Design the stub shaft that takes torque from a gear motor to a track wheel. Positions are distances from the vehicle's centre plane, increasing outward.

- Gearhead output: 10 mm diameter, ends at 140, with a 3 mm key from 123.5 to 136.5. The gearhead's fixed pilot ends at 122. The output must carry torque only.
- Inner ball bearing: 17 × 30 × 7 mm, from 124 to 131.
- Aluminium wheel hub: 12 mm bore, from 144 to 178, with a 4 mm wide keyway.
- Spacer from 178 to 181, then the outer ball bearing, 10 × 19 × 5 mm, to 186.
- M10 × 1 nut, 10.5 mm long, which clamps wheel, spacer and outer bearing.

Torque is 4.9 N m rated and 9 N m peak. Belt pull reaches 300 N at 152. Nothing may pass 200. Four are needed a year.

Belt pull must go into the two bearings, so the shaft is one stiff piece of 42CrMo4, turned and ground, and the motor floats in a 10.1 mm socket at its inner end.

From the inside out, a 17 mm journal takes the first bearing. A 24 mm collar then gives the wheel hub a face to be clamped against at 144. The 11.98 mm wheel seat follows, then 9.98 mm for the outer bearing, a relief groove and the thread.

The socket's keyway is blind. A 4 mm cross hole at 137 lets the slotting tool run out. The wall over the keyway is still 2.1 mm.

The wheel's key is 28 mm long because the hub is aluminium. At 9 N m it carries 1,500 N, and over 24 mm of straight flank 1.5 mm high that is 42 MPa.

The part in FreeCAD (millimetres):

```python
"""Drive shaft."""

import math
import FreeCAD as App
import Part
from FreeCAD import Vector

BEARINGS = {"30/8": (8, 22, 11, 12.4), "6800": (10, 19, 5, 12.9), "6900": (10, 22, 6, 13.8), "6901": (12, 24, 6, 15.8), "6903": (17, 30, 7, 21.2)}
SLIP = 0.02
LEAD_IN = 0.5
WHEEL_Y = 152
HUB_L = 16
DRIVE_HUB_OUT = 178
HUB_IN = WHEEL_Y - HUB_L / 2
AXLE_D = 10
AXLE_END = 199
AXLE_THREAD = 11.5
RELIEF_R, RELIEF_W = 4.2, 2
PLATE_Y, PLATE_T = 117, 3  # the side plate that carries the gearhead: its inner face, and its thickness
PLATE_OUT = PLATE_Y + PLATE_T
OUTPUT_D = 10
OUTPUT_SOCKET = OUTPUT_D + 0.1  # the gearhead's output floats in it, and carries torque only
OUTPUT_KEY_W = 3
OUTPUT_KEY_TO = 6.4
HOUSING_SEAT = 4
SHAFT_START, SOCKET_END, COLLAR_D, SEAT_D = 123, 141, 24, 12
RUN_OUT_Y, RUN_OUT_D = 137, 4  # the cross hole in which the socket's keyway ends
KEY_W = 4
KEY_L = 28
KEY_Y = 162
KEY_SUNK = 2.5


def broken(corners):
    """The points of a closed outline; a corner with a third number is chamfered by it."""
    points = []
    for before, (x, y, *c), after in zip(corners[-1:] + corners[:-1], corners, corners[1:] + corners[:1]):
        for other in (before, after) if c else ():
            share = c[0] / math.dist((x, y), other[:2])
            points.append((x + (other[0] - x) * share, y + (other[1] - y) * share))
        if not c:
            points.append((x, y))
    return points


def turned(profile):
    """Revolves a half section of (radius, z, chamfer) about z."""
    points = [Vector(r, 0, z) for r, z in broken(profile)]
    face = Part.Face(Part.makePolygon(points + points[:1]))
    return face.revolve(Vector(0, 0, 0), Vector(0, 0, 1), 360)


def threaded_end(end, play):
    """From the outer bearing's seat to the shaft's tip: a relief groove, then M10 x 1."""
    r, start = (AXLE_D - play) / 2, end - AXLE_THREAD
    return [(r, start - RELIEF_W), (RELIEF_R, start - RELIEF_W), (RELIEF_R, start), (r, start), (r, end, 0.8), (0, end)]


COLLAR_Y = PLATE_OUT + HOUSING_SEAT + BEARINGS["6903"][2]
JOURNAL_R = (BEARINGS["6903"][0] + 0.012) / 2  # m5
DRIVE_SHAFT = [(0, SOCKET_END), (OUTPUT_SOCKET / 2, SOCKET_END), (OUTPUT_SOCKET / 2, SHAFT_START, LEAD_IN), (JOURNAL_R, SHAFT_START, LEAD_IN), (JOURNAL_R, COLLAR_Y),
               (10, COLLAR_Y), (10, COLLAR_Y + 0.5), (COLLAR_D / 2, COLLAR_Y + 0.5), (COLLAR_D / 2, HUB_IN, LEAD_IN), ((SEAT_D - SLIP) / 2, HUB_IN),
               ((SEAT_D - SLIP) / 2, DRIVE_HUB_OUT - 0.5, LEAD_IN), ((AXLE_D - SLIP) / 2, DRIVE_HUB_OUT - 0.5), *threaded_end(AXLE_END, SLIP)]


def output_keyway(start, end):
    return Part.makeBox(OUTPUT_KEY_TO, OUTPUT_KEY_W, end - start, Vector(0, -OUTPUT_KEY_W / 2, start))


def key_slot():
    x, r = SEAT_D / 2 - KEY_SUNK, KEY_W / 2
    low, high = KEY_Y - KEY_L / 2, KEY_Y + KEY_L / 2
    a, b = Vector(x, -r, low + r), Vector(x, -r, high - r)
    c, d = Vector(x, r, high - r), Vector(x, r, low + r)
    wire = Part.Wire([
        Part.LineSegment(a, b).toShape(),
        Part.Arc(b, Vector(x, 0, high), c).toShape(),
        Part.LineSegment(c, d).toShape(),
        Part.Arc(d, Vector(x, 0, low), a).toShape(),
    ])
    return Part.Face(wire).extrude(Vector(KEY_W, 0, 0))


def make_drive_shaft():
    shaft = turned(DRIVE_SHAFT)
    shaft = shaft.cut(key_slot())  # DIN 6885 A
    shaft = shaft.cut(Part.makeCylinder(RUN_OUT_D / 2, COLLAR_D / 2 + 1, Vector(0, 0, RUN_OUT_Y), Vector(1, 0, 0)))
    shaft = shaft.cut(output_keyway(SHAFT_START, RUN_OUT_Y))
    return shaft.removeSplitter()


result = make_drive_shaft()
Part.show(result)
```
